A round connector has to be mounted on the front of a nutrunner's cable head, whose opening is wider than the connector's body. Measured from the connector's axis, the head's face is 37 mm wide, with a half-round top of 18.5 mm radius, and runs straight down to a swivel joint 29.4 mm below; its opening is 26 mm across, and it will be tapped to suit. The connector has a 25 mm body, a 37 mm flange and four M2.5 screws on a 32 mm circle at 45° to the upright; the part sees oil mist and the tug of a cable, must not rub on the fixed cover under the joint when the head turns, and is needed 150 times a year.

The plate repeats the head's arched face, so nothing stands out at the sides, and ends 29 mm below the connector. That keeps its edge 0.4 mm above the joint, clear of the cover as the head turns.

A 25.1 mm bore centres the connector's body. The four connector screws pass through both flange and plate into the head, so the cable's tug goes straight into the head and the plate only has to be clamped. It can therefore be 3 mm thick.

Those screws all sit round the opening. Two more, 12 mm either side and 23 mm down, hold the long lower end flat on its sealant, and keep the plate in place while a connector is changed. All six holes are 2.7 mm.

Aluminium 6061-T6 is milled from plate and anodised against the oil mist. The lower corners are rounded to 2 mm.

The part in build123d (millimetres):

```python
"""Connector plate."""

from dataclasses import dataclass
from math import cos, radians, sin, tan
from build123d import *

AFT = (1, 0, 0)
PITCH = {2.5: 0.45, 3: 0.5, 4: 0.7, 5: 0.8, 8: 1.25}  # ISO 261 coarse threads
FINE = 1  # pitch of any size not listed above
DRILL_POINT = 118


def polar(r, angle):
    return r * cos(radians(angle)), r * sin(radians(angle))


@dataclass
class Drilling:
    """A hole: "plain", "reamed" or "tapped". A blind one ends in the drill's point; sink is its countersink's diameter."""

    at: tuple
    along: tuple
    d: float
    depth: float
    kind: str = "plain"
    blind: bool = False
    sink: float = 0

    @property
    def core(self):
        return round({"plain": self.d, "reamed": round(self.d) - (0.25 if self.d > 13 else 0.2), "tapped": self.d - PITCH.get(self.d, FINE)}[self.kind], 2)

    @property
    def core_depth(self):
        return self.depth + self.blind * {"plain": 0, "reamed": 0.6, "tapped": 2 * PITCH.get(self.d, FINE)}[self.kind]

    def seat(self, lift=0):
        return Plane(Vector(self.at) - Vector(self.along) * lift, z_dir=-Vector(self.along)).location

    def thread(self):
        return {"male": False, "d": self.d, "pitch": PITCH.get(self.d, FINE), "from": self.at, "to": Vector(self.at) + Vector(self.along) * self.depth}


EASY = 0.1
TOWER_HALF = 18.5
PLATE_T, PLATE_DROP, PLATE_R = 3, 29, 2
PLATE_SCREWS = [*(polar(16, a) for a in (45, 135, 225, 315)), (-12, -23), (12, -23)]
PLATE_HOLES = [Drilling((-PLATE_T, y, z), AFT, 2.7, PLATE_T) for y, z in PLATE_SCREWS]
CONNECTOR_TAIL = 25
STANDS, HANGS = (Align.CENTER, Align.CENTER, Align.MIN), (Align.CENTER, Align.CENTER, Align.MAX)


def cut_holes(holes):
    for hole in holes:
        with Locations(hole.seat(1.5)):
            Cylinder(hole.d / 2, hole.depth + 1.5, align=HANGS, mode=Mode.SUBTRACT)
        if hole.sink:
            with Locations(hole.seat(0.05)):
                Cone(0, hole.sink / 2 + 0.05, hole.sink / 2 + 0.05, align=HANGS, mode=Mode.SUBTRACT)
        if hole.blind:
            with Locations(hole.seat(-hole.core_depth)):
                Cylinder(hole.core / 2, hole.core_depth, align=STANDS, mode=Mode.SUBTRACT)
                Cone(0, hole.core / 2, hole.core / 2 / tan(radians(DRILL_POINT / 2)), align=HANGS, mode=Mode.SUBTRACT)


def cut_bore(d, x0, x1):
    with Locations(Plane.YZ.offset(x0)):
        Cylinder(d / 2, x1 - x0, align=STANDS, mode=Mode.SUBTRACT)


def connector_plate_outline():
    with BuildSketch(Plane.YZ.offset(-PLATE_T)) as outline:
        Circle(TOWER_HALF)
        Rectangle(2 * TOWER_HALF, PLATE_DROP, align=(Align.CENTER, Align.MAX))
        fillet(outline.vertices().group_by(Axis.Y)[0], PLATE_R)
    return outline.sketch


with BuildPart() as plate:
    extrude(connector_plate_outline(), PLATE_T, dir=AFT)
    cut_bore(CONNECTOR_TAIL + EASY, -PLATE_T, 0)
    cut_holes(PLATE_HOLES)

result = plate.part
```
